A floor robot's dust bin has a flat filter in front of its rear wall. Air that slips round the filter carries dust into the fan, and this piece has to stop it.

- Filter frame: rear face 88 x 44.2 mm, apart from its guide ears. This face is a rim 1.6 mm wide round the pleated filter, whose folds end 0.1 mm below it. The air windows, in the frame's front, fill the middle 82 x 38.2 mm and must stay open.
- Bin's rear wall: parallel to the frame, 1.4 mm behind it. Its 28 mm air port lies 1.6 mm below the frame's centre.
- The filter slides in from above, parallel to the wall, with this piece already on it. The bin's guides widen upward for the mould: they let the filter move away from the wall by 0.1 mm at its foot and 1 mm at its top.
- Suction of about 400 Pa presses the filter toward the wall.
- Dry, fine dust. The user takes the filter out often.
- 100,000 a year.

The gap is set by moulded guides. It will vary by a few tenths at the filter's foot and can open by 1 mm at its top, so the seal has to be soft and clearly thicker than the gap. I take 2 mm foam. Squeezed to 1.4 mm it gives up 30 percent, which still seals if the gap opens a little and still lets the filter slide in by hand. At the top the gap can reach 2.4 mm, and there the foam may stand 0.4 mm off the wall until the fan starts. Suction then draws the filter back: 400 Pa on 88 x 44.2 mm is 1.6 N. A foam that takes 5 kPa for a quarter's squeeze needs 3.8 N for that over its 760 mm2, so suction alone squeezes it by about a tenth. The foam must be no harder than that.

The shape is a plain frame, 88 x 44.2 mm outside and 3 mm wide. That reaches just to the edge of the windows. Only the outer 1.6 mm lies on the frame's rim, where it is glued and seals; the inner 1.4 mm lies over the edge of the pleats, on their clean side, and covers no window. The port lies well inside the opening, so air from every window reaches it. Suction adds to the squeeze while the fan runs.

It is cut from sheet on a steel-rule die and glued to the filter frame, so a new filter brings a new seal. The corners are rounded, 2 mm outside and 1 mm inside.

CAD program (FreeCAD, mm):

```python
"""Filter seal."""

import FreeCAD as App
import Part
from FreeCAD import Vector

FILTER_SIZE = (88, 44.2, 8)
SEAL_W = 3
SEAL_T = 2


def centred(w, h, r):
    """A w x h rectangle around the origin, its corners rounded by r."""
    x, y = w / 2, h / 2
    k = r * (1 - 0.5 ** 0.5)
    edges = [
        Part.LineSegment(Vector(-x + r, -y, 0), Vector(x - r, -y, 0)),
        Part.Arc(Vector(x - r, -y, 0), Vector(x - k, -y + k, 0), Vector(x, -y + r, 0)),
        Part.LineSegment(Vector(x, -y + r, 0), Vector(x, y - r, 0)),
        Part.Arc(Vector(x, y - r, 0), Vector(x - k, y - k, 0), Vector(x - r, y, 0)),
        Part.LineSegment(Vector(x - r, y, 0), Vector(-x + r, y, 0)),
        Part.Arc(Vector(-x + r, y, 0), Vector(-x + k, y - k, 0), Vector(-x, y - r, 0)),
        Part.LineSegment(Vector(-x, y - r, 0), Vector(-x, -y + r, 0)),
        Part.Arc(Vector(-x, -y + r, 0), Vector(-x + k, -y + k, 0), Vector(-x + r, -y, 0)),
    ]
    return Part.Face(Part.Wire([e.toShape() for e in edges]))


def prism(face, z0, z1):
    """The face extruded from z0 to z1."""
    return face.translated(Vector(0, 0, z0)).extrude(Vector(0, 0, z1 - z0))


wide, high, _ = FILTER_SIZE
seal = prism(centred(wide, high, 2), 0, SEAL_T)
seal = seal.cut(prism(centred(wide - 2 * SEAL_W, high - 2 * SEAL_W, 1), 0, SEAL_T))

result = seal
Part.show(result)
```
